A brittle ring core has to float inside a closed plastic case. Three supports on each flat face carry it, centre it and stop it turning; design one of them.

Take the core's lower face as height zero and its axis as centre.
- Core: radii 50 and 60 mm, 20 mm high, 376 g. Each size may be 0.5 mm out.
- Case: floor at -1 mm. Walls at radii 49.25 and 60.75 there, opening by 0.5 degree, with 0.8 mm corner radii.

Any lasting pressure on the core spoils its magnetic values. The support must not push the case open either, since the case is glued shut without clamps. A 100 mm fall on the rim brings 0.37 J, shared by all six. The range is -40 to 130 C, and plastic and metal expand differently. 120,000 supports a year.

A ready-made pad would be squeezed by a tall core and loose under a short one. This support is therefore a dab of two-part silicone, metered in wet and shaped by the core and case themselves. A gauge sleeve on the case centres the core and sets its height, and the stiff paste keeps it there until it cures. It takes up the tolerance while soft, then bonds to both as it cures with no pressure left in it.

It fills the 1 mm under the core's face and rises 2.5 mm up both sides, so it resists sideways movement in compression as well as shear. Its lower corners follow the case's 0.8 mm radii.

Each dab spans 40 degrees, about 38 mm at the middle of the ring, and takes 0.6 ml with a core of nominal size. A core 0.5 mm short, midway between the floors, leaves 1.25 mm at each face, and the same dose would rise less than 1 mm up its sides. The dose must therefore follow the core's measured height: 0.11 ml more in each dab for this core, and as much less for one 0.5 mm tall. Three on a face leave 80 degrees of air between neighbours. Silicone expands far more than its surroundings when hot. In a bonded layer 1 mm thick, little of it can move to the dab's ends, up to 19 mm away, so a hot dab still presses on the core. Three dabs keep this to a third of the face; a full ring would press all round.

Whether six dabs keep the core off the wall in the 100 mm fall is to be tested. So is whether the core keeps its magnetic values at 130 C, with the hot dabs pressing on it.

The part in build123d (millimetres):

```python
"""Cushion. Dab of silicone, laid wet: it takes up the core's tolerance and cures with no pressure on it.

Z = 0 is the underside of the case, 2.75 mm below the core's lower face.
"""

from math import radians, tan
from build123d import *

CORE_ID, CORE_OD, CORE_H = 100, 120, 20
CASE_H = 25.5
FLOOR = 1.75
INSIDE_R = 0.8
INSIDE_DRAFT = 0.5
CORE_GAP = 0.75  # least room between core and walls, at both floors
CUSHION_ARC = 40
CUSHION_RISE = 2.5
INSIDE_SLOPE = tan(radians(INSIDE_DRAFT))
CORE_Z = (CASE_H - CORE_H) / 2


def room(z):
    """Inner and outer radius of the core's room, at height z in either half."""
    gap = CORE_GAP + (z - FLOOR) * INSIDE_SLOPE
    return CORE_ID / 2 - gap, CORE_OD / 2 + gap


top = CORE_Z + CUSHION_RISE
(floor_in, floor_out), (top_in, top_out) = room(FLOOR), room(top)
with BuildPart() as cushion:
    with BuildSketch(Plane.XZ) as section:
        Polygon((floor_in, FLOOR), (floor_out, FLOOR), (top_out, top), (top_in, top), align=None)
        fillet(section.vertices().group_by(Axis.Y)[0], INSIDE_R)
        with Locations((CORE_ID / 2, CORE_Z)):
            Rectangle((CORE_OD - CORE_ID) / 2, CORE_H, align=Align.MIN, mode=Mode.SUBTRACT)
    revolve(axis=Axis.Z, revolution_arc=CUSHION_ARC)  # square ends

result = cushion.part.rotate(Axis.Z, -CUSHION_ARC / 2)
```
